An electric airplane's motor has to be joined to a soft foam nacelle, and the speed controller inside must be cooled.

- Datum: motor axis at x = 0, z = 41; y runs aft.
- Nacelle, starting at y = 152.5, as width and z range: 36, 26.5 to 57.5 there; 44, 23 to 60.5 at y = 192; 45, 23 to 59.5 at y = 214.
- The motor's mounting plate seats at y = 144, with four 2.2 mm tapping screws, 6.5 mm long: at (±18, 0) and (±7.5, −13.5) from the axis. The plate is 2 mm thick.
- Air openings in the nacelle's floor: 16 mm wide, y = 152 to 168 and 208 to 226.
- A speed controller of 14 × 36 × 6 mm must come out forward when the plate is off.
- Motor pull 7 N, torque 0.064 N m.
- Full sun, motor heat.
- 12,000 a year; one shape fits left and right.

ASA stands up to sun, and injection moulding makes the thin hood, bosses and scoop in one shot. The part is drawn forward off a core shaped like the nacelle.

The wall is 1.2 mm, with 0.1 mm for glue. At the sides the hood overlaps the foam by only 4.5 mm. Two tongues do the holding: the upper runs back to y = 185, the lower to y = 213. The upper one alone covers 680 mm², so 7 N of pull is 0.01 MPa on the glue, little even for foam.

The front has a 25 mm bore. The controller's 14 × 6 mm section has a 15.2 mm diagonal, so it passes with its plugs. Around the bore stand four screw bosses with 1.8 mm pilots, 5.5 mm deep.

Below the motor, an elliptical scoop 18.6 mm wide faces the airflow and leads it to the nacelle's front opening. Everything is symmetric about the motor's upright plane, so one tool serves both sides.

The part in CadQuery (millimetres):

```python
"""Cowl."""

import math
import cadquery as cq

WING_Z = 42
GLUE = 0.1
NACELLE = [(140, 15.8, 27, 56, 41, 2, 2), (152, 18, 26.5, 57.5, 41.5, 2.1, 2.1), (170, 20.5, 24.5, 59.3, WING_Z, 2.2, 2.2), (192, 22, 23.2, 60.5, WING_Z, 2.2, 2.2),
           (214, 22.4, 22.7, 59.5, WING_Z, 2, 2.2), (238, 19, 26, 56, WING_Z, 2, 2.2), (262, 10, 34, 50, WING_Z, 2, 2)]
MOTOR_Z = 41
FIREWALL_Y = 142
FIREWALL_T = 2
EAR_X = 18
EAR_R = 3.4
LUG = (7.5, -13.5)
LUG_R = 2.5
FIREWALL_SCREWS = [(EAR_X, 0), (-EAR_X, 0), LUG, (-LUG[0], LUG[1])]
COWL_Y, COWL_WALL, COWL_BORE, NACELLE_Y = FIREWALL_Y + FIREWALL_T, 1.2, 25, 152.5
COWL_SIDE = 157  # it ends here at the sides, and runs on in two tongues
COWL_TOP = [(18, COWL_SIDE), (15.5, 164), (12, 174), (7, 182), (0, 185)]
COWL_BOTTOM = [(17, COWL_SIDE), (13.8, 168), (12.3, 184), (11, 198), (7.8, 208.5), (0, 213)]
SCOOP_Y, SCOOP_Z, SCOOP = 152, 27.5, (9.3, 7.5)
DUCTS = [(NACELLE_Y - 2, 168), (208, 226)]


def running(steps):
    """The running total of the steps, from 0."""
    totals = [0]
    for step in steps:
        totals.append(totals[-1] + step)
    return totals


def between(rows, at, keys):
    """The row at that place, on curves that pass through all rows and never overshoot them."""
    k = min(max(sum(key <= at for key in keys) - 1, 0), len(rows) - 2)
    rate = lambda i: [(b - a) / (keys[i + 1] - keys[i]) for a, b in zip(rows[i], rows[i + 1])]
    slope = lambda i: [2 * p * q / (p + q) if p * q > 0 else 0 for p, q in zip(rate(max(i - 1, 0)), rate(min(i, len(rows) - 2)))]
    h = keys[k + 1] - keys[k]
    t = min(max((at - keys[k]) / h, 0), 1)
    return [(1 + 2 * t) * (1 - t) ** 2 * a + t * (1 - t) ** 2 * h * p + t * t * (3 - 2 * t) * b + t * t * (t - 1) * h * q
            for a, b, p, q in zip(rows[k], rows[k + 1], slope(k), slope(k + 1))]


def even(rows, count, first=0, last=-1):
    """Rows at even steps along the surface, from one given row to another."""
    keys = running(math.hypot(b[0] - a[0], max(abs(v - u) for u, v in zip(a[1:4], b[1:4]))) for a, b in zip(rows, rows[1:]))
    return [between(rows, keys[first] + (keys[last] - keys[first]) * i / (count - 1), keys) for i in range(count)]


def hoop(y, half, low, high, mid, above, below, grow=0, count=4):
    """A closed section across y: a superellipse above and below its widest line."""
    side = []
    for height, power in ((low - grow - mid, below), (high + grow - mid, above)):
        turns = [(math.sin(k * math.pi / 400) ** (2 / power), abs(math.cos(k * math.pi / 400)) ** (2 / power)) for k in range(201)]
        fine = [((half + grow) * out, mid + height * up) for up, out in turns]
        run = running(math.dist(a, b) for a, b in zip(fine, fine[1:]))
        quarter = [between(fine, run[-1] * k / count, run) for k in range(count + 1)]
        side += quarter[1:] if side else quarter[::-1]
    points = [cq.Vector(x, y, z) for x, z in side] + [cq.Vector(-x, y, z) for x, z in side[-2:0:-1]]
    edge = cq.Edge.makeSpline(points, periodic=True, parameters=list(range(len(points) + 1)))
    return cq.Wire.assembleEdges([edge])


NACELLE_ROWS = even(NACELLE, 10)


def nacelle_skin(grow, y0):
    """The nacelle, grown all round, from y0 aft."""
    skin = cq.Solid.makeLoft([hoop(*r, grow=grow) for r in NACELLE_ROWS])
    block = cq.Workplane(origin=(0, y0, 0)).box(60, 300 - y0, 80, centered=(True, False, False))
    return cq.Workplane(obj=skin).intersect(block)


def cowl_reach():
    """How far aft the cowl goes: to its sides all round, and in a tongue above and below."""
    halves = []
    for tongue, z0, z1 in ((COWL_TOP, MOTOR_Z, 90), (COWL_BOTTOM, -10, MOTOR_Z)):
        curve = [*tongue, *[(-x, y) for x, y in tongue[-2::-1]]]
        halves.append(
            cq.Workplane(origin=(0, 0, z0))
            .moveTo(*curve[0])
            .spline(curve[1:], includeCurrent=True)
            .lineTo(-60, COWL_SIDE)
            .lineTo(-60, 100)
            .lineTo(60, 100)
            .lineTo(60, COWL_SIDE)
            .close()
            .extrude(z1 - z0)
        )
    return halves[0].union(halves[1])


def scoop(wall):
    y0, y1 = SCOOP_Y - wall, DUCTS[1][1]
    return (
        cq.Workplane("XZ", origin=(0, y0, SCOOP_Z))
        .ellipse(SCOOP[0] - wall, SCOOP[1] - wall)
        .workplane(offset=y0 - y1)
        .ellipse(SCOOP[0] - wall + 0.8, SCOOP[1] - wall + 0.8)
        .loft(ruled=True)
    )


def aft(places, r0, r1, length, y=COWL_Y):
    """Cones that run aft from y, at places given from the motor's axis."""
    cone = cq.Solid.makeCone(r0, r1, length, cq.Vector(0, 0, 0), cq.Vector(0, 1, 0))
    return (
        cq.Workplane(origin=(0, y, MOTOR_Z))
        .pushPoints([(x, 0, z) for x, z in places])
        .eachpoint(lambda loc: cone.moved(loc))
    )


cowl = (
    nacelle_skin(GLUE + COWL_WALL, COWL_Y)
    .union(scoop(0))
    .union(aft(FIREWALL_SCREWS[:2], EAR_R, EAR_R + 0.3, COWL_SIDE + 2 - COWL_Y))
    .union(aft(FIREWALL_SCREWS[2:], LUG_R, LUG_R + 0.4, 34))
    .intersect(cowl_reach())
    .cut(nacelle_skin(GLUE, COWL_Y + COWL_WALL))
    .cut(scoop(COWL_WALL))
    .union(aft(FIREWALL_SCREWS, LUG_R - 0.1, LUG_R - 0.2, SCOOP_Y - 2.5 - COWL_Y, COWL_Y + 1))
    .cut(cq.Workplane("XZ", origin=(0, COWL_Y - 1, MOTOR_Z)).circle(COWL_BORE / 2).extrude(-3))
    .cut(aft(FIREWALL_SCREWS, 0.9, 0.82, 5.5))  # pilots for 2.2 screws
)

result = cowl
```
